Between a lead screw and the ten-turn potentiometer that reports its position, one intermediate gear is needed, 5,000 a year. It runs in grease on a fixed 4 mm hardened pin, at up to 270 rpm and under almost no load, with 6.8 mm of room along the pin; the screw makes 85 turns between its stops. Measured from the front end of that room, a steel pinion on the screw, 19.2 mm away, has 13 teeth of module 0.8 (shift +0.5) from −0.8 to 3 mm, with a 27 mm wheel in front of it that ends at −0.8; the potentiometer's nylon wheel, 15 mm away, has 47 teeth of module 0.5 (shift −0.4) from 3.2 to 5.7 mm, and slides into mesh from the rear, out of sight.

The distances settle the teeth. 19.2 mm at module 0.8 leaves 35 for the wheel, and 15 mm at module 0.5 leaves 13 for the pinion. Together they reduce by 35/13 × 47/13 = 9.73, so 85 turns of the screw become 8.7 of the potentiometer's ten.

With so little load, both sets of teeth are moulded as one piece in acetal, which runs quietly against steel and nylon. It needs no bush: a 4.2 mm bore runs directly on the pin.

The wheel is 2.5 mm wide and the pinion 4 mm, so the pinion overlaps the potentiometer's wheel at both sides. The whole is 6.5 mm long, which leaves 0.3 mm of end play. The pinion is shifted by +0.4 against undercut, and the wheel by −0.5 to suit its partner.

The pinion's rear end has a 0.7 mm chamfer across the teeth, which leads the other wheel into mesh when nobody can see it.

CAD program (CadQuery, mm):

```python
"""Relay gear."""

import math
import cadquery as cq

RELAY_WHEEL = (0.8, 35, -0.5)
RELAY_PINION = (0.5, 13, 0.4)
PRESSURE_ANGLE = 20
THINNING = 0.06  # off each tooth, for backlash
RELAY_BORE = 4.2
RELAY_W = 2.5
RELAY_L = 6.5
RELAY_LEAD_IN = 0.7


def polar(radius, angle):
    return radius * math.cos(math.radians(angle)), radius * math.sin(math.radians(angle))


def gear_outline(z, module, teeth, shift):
    """Involute teeth with round roots, drawn at height z. A tooth lies on +X."""
    pressure, step = math.radians(PRESSURE_ANGLE), 360 / teeth
    pitch = module * teeth / 2
    base, tip, root = pitch * math.cos(pressure), pitch + module * (1 + shift), pitch - module * (1.25 - shift)
    foot = max(base, root + 0.35 * module)

    def half_width(radius):
        roll = math.acos(base / radius)
        at_pitch = (module * (math.pi / 2 + 2 * shift * math.tan(pressure)) - THINNING) / (2 * pitch)
        return math.degrees(at_pitch + math.tan(pressure) - pressure - math.tan(roll) + roll)

    outline = cq.Workplane("XY", origin=(0, 0, z)).moveTo(*polar(foot, -half_width(foot)))
    for k in range(teeth):
        middle = k * step
        rise, fall = ([polar(r, middle + side * half_width(r)) for r in (foot, (foot + tip) / 2, tip)] for side in (-1, 1))
        outline = (
            outline.threePointArc(rise[1], rise[2])
            .threePointArc(polar(tip, middle), fall[2])
            .threePointArc(fall[1], fall[0])
            .threePointArc(polar(root, middle + step / 2), polar(foot, middle + step - half_width(foot)))
        )
    return outline.close()


wheel = gear_outline(0, *RELAY_WHEEL).extrude(RELAY_W)
pinion = gear_outline(RELAY_W, *RELAY_PINION).extrude(RELAY_L - RELAY_W)

tip = RELAY_PINION[0] * (RELAY_PINION[1] + 2 + 2 * RELAY_PINION[2])
lead_in = (
    cq.Workplane("XZ")
    .polyline([
        (tip / 2 - RELAY_LEAD_IN, RELAY_L),
        (tip / 2 + 0.5, RELAY_L),
        (tip / 2 + 0.5, RELAY_L - RELAY_LEAD_IN - 0.5),
    ])
    .close()
    .revolve(360, (0, 0), (0, 1))
)
bore = cq.Workplane("XY").circle(RELAY_BORE / 2).extrude(RELAY_L)

gear = (
    wheel.union(pinion)
    .cut(lead_in)  # leads the sensor wheel into mesh
    .cut(bore)
)

result = gear
```
